Main block of a linear guide carriage; it carries the machine table on rows of balls along a rail. 100,000 a year.

Datum: x from the rail's middle, z from 6 mm above the rail's base.

- Table: face at z 22, 59 mm wide, locating edge at x 29.5; M6 threads at x ±24.5, mid-length.
- Rail: head 20 mm wide, top at z 9.5.
- Balls, 3.175 mm: loaded rows at x ±10.1, z 9.2 and 3.8, pressing outward at 45° up and down. They return at x ±16.52, z 10.22 and 2.78.
- End caps: on end faces 29 mm apart. Bosses 3.6 mm across and 1 mm high at x ±18.8, z 6.5, with M2 screws reaching 4.8 mm in; more M2 screws at x ±10, z 17.4, reaching 3.3 mm.
- Plastic strips in the channel: up to z 12.2 over the rail; feet out to x 12.85, up to z 0.9.
- Load: 12.7 kN down, up or sideways.
- Groove grinding: six diameters a cut at most.

Lifting decides the section. Bolts and balls bend the bridge with 6.35 kN × 14.4 mm + 6.35 kN × 13.1 mm = 175 N·m. At its thinnest, 9.0 mm, that gives 175,000 / (29 × 9² / 6) = 447 MPa. The balls' outward push adds 6,350 / (29 × 9) = 24 MPa, so the channel's roof sees 471 MPa; the core yields at about 600 MPa.

The balls need a hard skin and the bridge a tough core, so the body is 16MnCr5: forged, milled, case hardened, blackened and ground.

- **Raceways:** 1.63 mm radius. The straight 19.4 mm is one grinding cut; the last 4.8 mm at each end eases off by 0.02 mm, so that balls load gradually.
- **Return bores:** 3.6 mm, with mouths opened to 4 mm to cover the caps' play where balls enter.
- **Cap seats:** 3.8 mm wide and 1.2 mm deep, so the bosses locate without bottoming.
- **Flats under the flanges:** 10 mm wide at z 13. Without them the M6 holes would run out down the legs' flanks.
- **Top:** two recesses 0.6 mm deep leave three lands to grind.

CAD program (CadQuery, mm):

```python
"""Body. Case hardened and blackened; then the top lands, the reference edge at +x and the four raceways are ground bright."""

from math import cos, radians, sin
import cadquery as cq

RAIL_W = 20
HEIGHT = 28
GROUND_GAP = 6
TOP = HEIGHT - GROUND_GAP
RAIL_PLAY = 0.25
BALL, GROOVE_R, CONTACT = 3.175, 1.63, 45
ROW_X, ROW_MID, ROW_GAP = 10.1, 6.5, 5.4
BORE, TURN_R, SPLAY = 3.6, 3.25, 9
WIDTH, LENGTH, EDGE, ROOT_R = 59, 29, 0.4, 0.5
LAND_W, RECESS_W, RECESS_DEPTH = 11, 10.5, 0.6
FLANGE_Z, NECK_X, NECK_Z, FOOT_X, CORNER, BLEND_R = 13.3, 24.8, 12.1, 22, 0.9, 2
HOLE_SPAN, HOLE, HOLE_MOUTH = 49, 6, 6.6
SPOT_W, SPOT_Z = 10, 13  # room for a bolt head under each flange
CHANNEL_W, CHANNEL_H, CHANNEL_R = RAIL_W + 2 * RAIL_PLAY, 12.4, 1.5  # the bridge above it bears the lifting load
STEP_X, STEP_H = 13.6, 1.1  # step for the lower retainer
MOUTH = 4  # chamfer of raceways and return bores
CROWN, CROWN_L = 0.02, 4.8  # each raceway eases off at both ends, so that a ball takes up its load gently
SCREW_X = 18.8
SCREW = 2
CAP_SCREW_X = 10
CAP_SCREW_Z = 17.4
SEAT_D, SEAT_DEPTH, PILOT, CHIP_ROOM = 3.8, 1.2, 1.6, 1.2  # each pilot goes three pitches past its thread
TAP_DEPTH, CAP_TAP_DEPTH = 6, 2 * SCREW  # from the body's end, for end screws and cap screws
SIDES = (1, -1)
CIRCUITS = [(side, level) for side in SIDES for level in SIDES]
SCREWS = [(side * SCREW_X, ROW_MID) for side in SIDES]
CAP_SCREWS = [(side * CAP_SCREW_X, CAP_SCREW_Z) for side in SIDES]
TAPPED = [(SCREWS, TAP_DEPTH), (CAP_SCREWS, CAP_TAP_DEPTH)]
HOLES = [(side * HOLE_SPAN / 2, 0) for side in SIDES]
ENDS = [cq.Plane(origin=(0, -side * LENGTH / 2, 0), xDir=(side, 0, 0), normal=(0, -side, 0))
        for side in SIDES]  # front, rear; z points outward


def off_row(side, level, distance=0, angle=0):
    """Place in the cross-section, at a distance outward from the centre of a loaded row."""
    return (side * (ROW_X + distance * cos(radians(angle))),
            ROW_MID + level * (ROW_GAP / 2 + distance * sin(radians(angle))))


RACEWAYS = [off_row(*circuit, BALL / 2 - GROOVE_R, CONTACT) for circuit in CIRCUITS]
RETURNS = [off_row(*circuit, 2 * TURN_R, SPLAY) for circuit in CIRCUITS]


def both_sides(half):
    """A symmetric outline from the corners of its right half."""
    return [*half, *[(-x, y) for x, y in reversed(half)]]


def flank():
    """Corners of the body's right flank, from the foot up to the flange's edge."""
    return [(FOOT_X - CORNER, 0), (FOOT_X, CORNER), (NECK_X, NECK_Z), (WIDTH / 2 - CORNER, FLANGE_Z),
            (WIDTH / 2, FLANGE_Z + CORNER)]


outline = both_sides([*flank(), (WIDTH / 2, TOP)])
section = (
    cq.Sketch()
    .polygon([*outline, outline[0]])
    .vertices(cq.selectors.BoxSelector((-WIDTH, CORNER - 0.1, -1), (WIDTH, FLANGE_Z + 0.1, 1)))
    .fillet(BLEND_R)
)
channel = cq.Workplane("XY").box(CHANNEL_W, LENGTH, 2 * CHANNEL_H).edges("|Y").fillet(CHANNEL_R)
step = cq.Workplane("XY").box(2 * STEP_X, LENGTH, 2 * STEP_H).edges("|Y").fillet(ROOT_R)
recesses = (
    cq.Workplane("XY", origin=(0, 0, TOP))
    .rarray(LAND_W + RECESS_W, 1, 2, 1)
    .box(RECESS_W, LENGTH, 2 * RECESS_DEPTH)
    .edges("|Y")
    .fillet(ROOT_R)
)

body = (
    cq.Workplane("XZ", origin=(0, LENGTH / 2, 0))
    .placeSketch(section)
    .extrude(LENGTH)
    .faces(">Z")
    .edges()
    .chamfer(EDGE)
    .cut(channel)
    .cut(step)
    .cut(recesses)
)

crown = cq.Solid.makeCone(GROOVE_R + CROWN, GROOVE_R, CROWN_L, cq.Vector(0, 0, 0), cq.Vector(0, 0, -1))
for end in ENDS:
    body = (
        body.copyWorkplane(cq.Workplane(end))
        .pushPoints(RACEWAYS)
        .cskHole(2 * GROOVE_R, MOUTH, 90, LENGTH / 2)
        .pushPoints(RACEWAYS)
        .eachpoint(lambda place: crown.moved(place), True, combine="cut")
        .pushPoints(RETURNS)
        .cskHole(BORE, MOUTH, 90, LENGTH / 2)
        .pushPoints(SCREWS)
        .hole(SEAT_D, SEAT_DEPTH)
    )
    for places, depth in TAPPED:
        body = body.pushPoints(places).hole(SCREW, depth).pushPoints(places).hole(PILOT, depth + CHIP_ROOM)

spots = (
    cq.Workplane("XY")
    .rarray(HOLE_SPAN + SPOT_W, 1, 2, 1)
    .slot2D(2 * SPOT_W, SPOT_W)
    .extrude(SPOT_Z)
    .faces(">Z")
    .edges()
    .fillet(ROOT_R)
)
body = body.cut(spots)

for seat in (cq.Plane(origin=(0, 0, TOP), xDir=(1, 0, 0), normal=(0, 0, 1)),
             cq.Plane(origin=(0, 0, SPOT_Z), xDir=(1, 0, 0), normal=(0, 0, -1))):
    body = (
        body.copyWorkplane(cq.Workplane(seat))
        .pushPoints(HOLES)
        .cskHole(HOLE, HOLE_MOUTH, 90, (TOP - SPOT_Z) / 2)
    )

result = body
```
